Design the hook that keeps an oven door shut. All positions are from the handle spindle's axis, seen from the front.

The spindle drives the hook through a 9 mm square milled on a 12 mm shaft. The strike's axis is 8 mm right and 32 mm below; it is 303 stainless and has a 7 mm neck, a 16 mm head and a conical nose, and it screws in or out to suit the hook's thickness. At rest the hook must lie behind the head on the neck's right side. It must let the cone push it aside when the door is slammed, and swing clear within the handle's 30° of turn to the right.

A spring pulls upward with about 25 N on a 4 mm pin, 17 mm left of the axis. A flat steel plate backs the hook 0.2 mm behind, with a 23 mm hole round the strike, centred 2 mm left of its axis. The hook can slide back on its square until it lies on this plate. The spring's pin runs in a slot of the plate, whose ends stop the hook at rest and at 30°. A tug on the door puts 150 N on the hook. No lubrication. 1,500 a year.

Everything happens in one plane, so a flat plate is enough: 3 mm 304, laser cut. Stainless has no coating to scrape off where the edge rubs on the strike. But the strike is stainless too, and such a pair can gall when it runs dry. The spring alone presses the edge sideways on the cone with about 25 × 17 / 32 = 13 N, but a slam adds the blow of the handle's mass, and whoever pulls on the door while turning the handle drags the hook along the back of the head with up to 150 N. A run of slammed closings and of openings under such a pull still has to show that both stay smooth.

An arm hangs down on the right of the strike. Its edge rests 0.3 mm from the neck and so reaches 4.2 mm behind the head. The cone has to move it by just that much, about 7.5° of turn, and the handle's 30° clears it easily. The arm is 10.2 mm wide. As a cantilever under 150 N it sees 150 × 12 / (10.2 × 3²/6) = 118 MPa, and the plate behind it takes part of that.

The hub has a 9.2 mm square hole with its corners cut off by a 12.2 mm round, and a tail with a 4 mm hole for the spring's pin, drilled for a press fit. A 30° ramp, 1 mm deep, is ground along the front of the working edge, so that it slips in behind the head. The edges are tumbled.

The part in FreeCAD (millimetres):

```python
"""Catch."""

import math

import FreeCAD as App
import Part
from FreeCAD import Vector

CATCH_T = 3
STRIKE_AT = (8, -32)
STRIKE_NECK = 7
CATCH_EDGE, RAMP, RAMP_ANGLE, RAMP_Y = STRIKE_AT[0] + STRIKE_NECK / 2 + 0.3, 1, 30, (-22, -45)
POST_R = 17
POST_D = 4
ANCHOR_UP = 59
POSTS = [(-POST_R, 0), (-POST_R, ANCHOR_UP)]


def rounded_polygon(points, r):
    """A face on XY with every corner rounded to r."""
    corners = [Vector(x, y, 0) for x, y in points]
    arcs = []
    for i, corner in enumerate(corners):
        back = (corners[i - 1] - corner).normalize()
        ahead = (corners[(i + 1) % len(corners)] - corner).normalize()
        half = back.getAngle(ahead) / 2
        reach = r / math.tan(half)
        middle = corner + (back + ahead).normalize() * (r / math.sin(half) - r)
        arcs.append((corner + back * reach, middle, corner + ahead * reach))
    edges = []
    for i, (start, middle, end) in enumerate(arcs):
        edges.append(Part.Arc(start, middle, end).toShape())
        edges.append(Part.LineSegment(end, arcs[(i + 1) % len(arcs)][0]).toShape())
    return Part.Face(Part.Wire(edges))


plate = rounded_polygon(
    [(-22, 5), (-22, -5), (-6, -12), (CATCH_EDGE, -18), (CATCH_EDGE, -41), (22, -41), (22, -14), (11, 11), (-8, 11)], 3
)
catch = plate.extrude(Vector(0, 0, CATCH_T))

window = Part.makeBox(9.2, 9.2, CATCH_T + 2, Vector(-9.2 / 2, -9.2 / 2, -1))
opening = Part.makeCylinder(6.1, CATCH_T + 2, Vector(0, 0, -1)).common(window)
post = Part.makeCylinder(POST_D / 2, CATCH_T + 2, Vector(*POSTS[0], -1))

ramp = Part.makeBox(6, RAMP_Y[0] - RAMP_Y[1], 3, Vector(-2, RAMP_Y[1], 0))  # leads it in behind the strike's head
ramp.rotate(Vector(0, 0, 0), Vector(0, 1, 0), -RAMP_ANGLE)
ramp.translate(Vector(CATCH_EDGE, 0, CATCH_T - RAMP))

result = catch.cut(opening).cut(post).cut(ramp)
Part.show(result)
```
